A lifting deck slides on four upright posts, 50 mm in diameter, and each needs a guide in the chassis: 160 a year. The guide sits in a 20 mm steel seat plate with a 73.5 mm hole and four M10 threads on a 98 mm circle. Heights here are from the top of that plate. The post runs in two bushes, 55 mm outside and 40 long, with a wiper ring of 58 x 4 mm at each mouth against dust. The post's head comes down to 180 mm, and rises by 150, when a side load of up to 6.5 kN acts at 340 mm. At the top of the stroke a 66 mm disc on the post's lower end must be stopped at -30 mm, and can strike upward there with 26 kN.

The bushes have to line up, so I want both seats in one bore. A turned piece from C45 hollow bar gives that: a 55 mm bore, cut in one pass, with a 58 mm wiper seat 4 mm deep at each end.

The length spreads the bushes. At 150 mm their centres are 102 apart, the upper one 96 mm above the plate. The side load acts 244 mm higher, so the upper bush takes 6.5 x 346 / 102 = 22 kN, or 11 MPa on 50 x 40 mm. The top ends at 120 mm, 60 short of the lowered head.

The body is 72 mm across and drops through the plate to -30, where its end face is the stop for the disc. That blow lifts the housing, so four M10 screws through the 120 x 15 mm flange take 6.5 kN each. The side load also tips the housing over the flange's edge, with 6.5 x 340 = 2210 N m. That puts another 2210 x 109 / (109² + 2 x 60² + 11²) = 12.5 kN on the farthest screw, so it takes 19 kN in all. An M10 screw of class 8.8, tightened to 28 kN, holds that.

The part in CadQuery (millimetres):

```python
"""Guide housing. Its lower end face lies on z = 0, so the top of the seat plate is at z = 30."""

import cadquery as cq

GUIDE_BORE = 55
WIPER_D, WIPER = 58, 4
HOUSING_D, HOUSING_L, HOUSING_SPIGOT, HOUSING_FLANGE_D, HOUSING_FLANGE, HOUSING_PCD = 72, 150, 30, 120, 15, 98
CLEAR = {3: 3.4, 4: 4.5, 5: 5.5, 6: 6.6, 8: 9, 10: 11, 12: 13.5, 16: 17.5}
LEAD_IN = 0.5


def revolved(profile):
    """A round piece from its half section, given as (radius, z)."""
    return cq.Workplane("XZ").polyline(profile).close().revolve(360, (0, 0), (0, 1))


HOUSING_PROFILE = [
    (WIPER_D / 2 + LEAD_IN, 0), (HOUSING_D / 2 - 1, 0), (HOUSING_D / 2, 1), (HOUSING_D / 2, HOUSING_SPIGOT),
    (HOUSING_FLANGE_D / 2, HOUSING_SPIGOT),
    (HOUSING_FLANGE_D / 2, HOUSING_SPIGOT + HOUSING_FLANGE), (HOUSING_D / 2, HOUSING_SPIGOT + HOUSING_FLANGE),
    (HOUSING_D / 2, HOUSING_L - 1), (HOUSING_D / 2 - 1, HOUSING_L),
    (WIPER_D / 2 + LEAD_IN, HOUSING_L), (WIPER_D / 2, HOUSING_L - LEAD_IN), (WIPER_D / 2, HOUSING_L - WIPER),
    (GUIDE_BORE / 2 + LEAD_IN, HOUSING_L - WIPER), (GUIDE_BORE / 2, HOUSING_L - WIPER - LEAD_IN), (GUIDE_BORE / 2, WIPER + LEAD_IN),
    (GUIDE_BORE / 2 + LEAD_IN, WIPER), (WIPER_D / 2, WIPER), (WIPER_D / 2, LEAD_IN)]

bolt_holes = (
    cq.Workplane("XY", origin=(0, 0, HOUSING_SPIGOT))
    .polarArray(HOUSING_PCD / 2, 0, 360, 4)
    .circle(CLEAR[10] / 2)
    .extrude(HOUSING_FLANGE)
)

# bored H7 for two wrapped bushes 50 x 55 x 40, with a wiper at each end
housing = revolved(HOUSING_PROFILE).cut(bolt_holes)

result = housing
```
